Floor and back of a plasma generator's case, 182 mm wide, carry everything heavy and every connector; 300 a year. From the front middle of the underside, the case above has M4 threads 81 mm either side, at 30 and 365 mm back in the floor and at 50 and 240 mm up in the rear wall, whose outside is 400 mm back. An inverter (M4 threads at 80 x 120 mm, centred 165 back), a 2.4 kg transformer (80 x 60, 305 back) and an air valve (two threads 18 apart, 58 back and 45 right) stand on the floor. The rear wall takes an 80 mm fan, a mains inlet (27.5 x 32), an M20 gland, two M16 sockets and an earth point. The front sheet's inner face is 1.2 mm back and the top sheet's is 274.8 mm up; fingers must not reach the fan.

With floor and back in one L-shaped sheet, all units and connectors can be mounted and mostly wired in the open before the case is lowered over them. It is 1.21 mm DC01 steel, laser-cut with all its holes and bent once, so every position comes from one cut.

The sheet stops 0.5 mm short of the front and of the top, which lets the case slide on without scraping. Eight 4.5 mm holes meet the case's threads. The four screws at the floor's corners also hold the feet, so the case's own weight goes straight into them; that of the units reaches them through the floor sheet.

The transformer stands toward the rear wall, near the gland where the high-voltage lead goes out. The fan blows through 61 holes of 6 mm at 8 mm pitch. They are too small for a finger and leave 2 mm of metal between them. The earth point is a clinch nut in the rear wall, close to the mains inlet.

The model, in FreeCAD:

```python
"""Generator chassis."""

import math
import FreeCAD as App
import Part
from FreeCAD import Vector

DOWN = Vector(0, 0, -1)
BACK = Vector(0, 1, 0)
SKIN_T = 1.21
BEND_R = 1.5
CLEAR = {3: 3.4, 4: 4.5, 5: 5.5, 6: 6.6}
CLINCH = {3: (4.2, 6.3, 1.5), 4: (5.4, 7.9, 2)}  # self-clinching nuts: hole, body diameter, body height
STOP_HOLE = 16.5
GLAND_THREAD = (20, 1.5)
GEN_W = 182
GEN_L = 400
GEN_H = 276
GEN_SCREW_X = 81
GEN_FEET, GEN_BACK_SCREWS = (30, 365), (50, 240)
GEN_INVERTER_Y, GEN_TRANSFORMER_Y, GEN_VALVE = 165, 305, (45, 58)
GEN_FAN, GEN_INLET, GEN_GLAND, GEN_AIR_IN, GEN_SOCKET, GEN_EARTH = (0, 205), (-50, 60), (40, 130), (55, 45), (-45, 130), (-15, 30)
INLET_CUT = (27.5, 32)
FANS = {60: 50, 80: 71.5}  # frame, hole pitch


def mid(size):
    return -size / 2, size / 2


def both(*values):
    return [side * value for value in values for side in (-1, 1)]


def grid(xs, ys, zs):
    """All points with these coordinates; each is a number or a list."""
    xs, ys, zs = ([v] if isinstance(v, (int, float)) else v for v in (xs, ys, zs))
    return [(x, y, z) for x in xs for y in ys for z in zs]


def bent_sheet():
    """The floor and the back, bent from one sheet."""
    def at(y, z):
        return Vector(-GEN_W / 2, y, z)

    front, top = SKIN_T + 0.5, GEN_H - SKIN_T - 0.5
    outer = BEND_R + SKIN_T
    y, z = GEN_L - outer, outer  # bend axis
    s = math.sqrt(0.5)
    edges = [
        Part.LineSegment(at(front, 0), at(y, 0)),
        Part.Arc(at(y, 0), at(y + outer * s, z - outer * s), at(GEN_L, z)),
        Part.LineSegment(at(GEN_L, z), at(GEN_L, top)),
        Part.LineSegment(at(GEN_L, top), at(GEN_L - SKIN_T, top)),
        Part.LineSegment(at(GEN_L - SKIN_T, top), at(GEN_L - SKIN_T, z)),
        Part.Arc(at(GEN_L - SKIN_T, z), at(y + BEND_R * s, z - BEND_R * s), at(y, SKIN_T)),
        Part.LineSegment(at(y, SKIN_T), at(front, SKIN_T)),
        Part.LineSegment(at(front, SKIN_T), at(front, 0)),
    ]
    return Part.Face(Part.Wire([e.toShape() for e in edges])).extrude(Vector(GEN_W, 0, 0))


def holes(points, way, d, depth):
    """Cutters for holes into a face that looks toward way."""
    return [Part.makeCylinder(d / 2, depth, Vector(*p) - way * depth, way) for p in points]


def window(x, z, size, depth, radius=1):
    """Cutter for a rounded window in the back."""
    box = Part.makeBox(size[0], depth, size[1], Vector(x - size[0] / 2, GEN_L - depth, z - size[1] / 2))
    return box.makeFillet(radius, [e for e in box.Edges if e.BoundBox.YLength > depth / 2])


def vent_field(pitch, radius):
    steps = range(-int(radius // pitch), int(radius // pitch) + 1)
    return [(a * pitch, b * pitch) for a in steps for b in steps if math.hypot(a, b) * pitch <= radius]


def fan_holes(size, x, y, z):
    return grid([x + a for a in mid(FANS[size])], y, [z + b for b in mid(FANS[size])])


GEN_FLOOR_HOLES = (grid(both(40), [GEN_INVERTER_Y + y for y in both(60)], 0) + grid(both(40), [GEN_TRANSFORMER_Y + y for y in both(30)], 0)
                   + grid([GEN_VALVE[0] + x for x in both(9)], GEN_VALVE[1], 0))

chassis = bent_sheet()
cutters = holes(grid(both(GEN_SCREW_X), GEN_FEET, 0) + GEN_FLOOR_HOLES, DOWN, CLEAR[4], SKIN_T)
cutters += holes(grid(both(GEN_SCREW_X), GEN_L, GEN_BACK_SCREWS) + fan_holes(80, GEN_FAN[0], GEN_L, GEN_FAN[1]), BACK, CLEAR[4], SKIN_T)
cutters += holes([(GEN_FAN[0] + a, GEN_L, GEN_FAN[1] + b) for a, b in vent_field(8, 35)], BACK, 6, SKIN_T)
cutters.append(window(GEN_INLET[0], GEN_INLET[1], INLET_CUT, SKIN_T))
for (x, z), d in ((GEN_GLAND, GLAND_THREAD[0] + 0.5), (GEN_AIR_IN, STOP_HOLE), (GEN_SOCKET, STOP_HOLE), (GEN_EARTH, CLINCH[4][0])):
    cutters += holes([(x, GEN_L, z)], BACK, d, SKIN_T)

result = chassis.cut(cutters)
Part.show(result)
```
